When no file is fitted, this strip is all that keeps the two handles of a body file holder in line. When a file is fitted, it lies along the file's back and bends with it.

Requirements, measured from mid-length:
- Two M5 countersunk screws pass through it, 160 to 162.5 mm either side. Their 90 degree heads, 9.2 mm across, clamp it directly when the file is off.
- At the rear it is clamped between file and handle. At the front it lies in a groove 20.4 mm wide and 1.2 mm deep, closed by the file, and must slip 1 mm each way.
- It bends both ways to a radius of 860 mm, over and over, and must spring back flat.
- The file is 350 mm long; nothing may pass its ends by more than 10 mm.
- Damp workshop, bare hands.
- 10,000 a year.

It has to act as a spring, resist rust and slide in a shallow groove. Hard stainless spring steel 301 does all three with no heat treatment or plating. One stroke of a compound die cuts outline and slots, which suits 10,000 a year.

The thickness is 0.76 mm, so 0.44 mm of the groove's depth stays free. At 860 mm radius the bending stress is 195,000 × 0.38 / 860 = 86 MPa, far below yield. A width of 20 mm leaves 0.2 mm on each side in the groove.

The slots are 5.5 mm wide: the M5 screw passes and its 9.2 mm head still bears on the edges. The screw can sit up to 163.5 mm from the middle, which is the widest hole position plus 1 mm of slip. Inward the slots run on to 150.5 mm, more than these files need.

At 354 mm long the strip passes the file by 2 mm at each end and keeps 10.7 mm of steel beyond each slot. The ends are fully rounded, so there are no corners to catch a hand. Along the edges, though, the die leaves a burr that can cut bare fingers. So the strips are tumbled after stamping until the burr is gone and every edge is rounded by about 0.1 mm. That opens the slots to 5.7 mm at the faces, still far narrower than the screw heads.

CAD program (CadQuery, mm):

```python
"""Backing strip."""

import cadquery as cq

STRIP_L, STRIP_W, STRIP_T = 354, 20, 0.76
SLOT_SPAN, SLOT_TRAVEL, SLOT_W = 314, 13, 5.5
EDGE_R = 0.1  # tumbled after stamping, no burr left

result = (
    cq.Workplane("XY")
    .slot2D(STRIP_L, STRIP_W)
    .pushPoints([(-SLOT_SPAN / 2, 0), (SLOT_SPAN / 2, 0)])
    .slot2D(SLOT_TRAVEL + SLOT_W, SLOT_W)
    .extrude(STRIP_T)
    .faces("|Z").edges().fillet(EDGE_R)
)
```
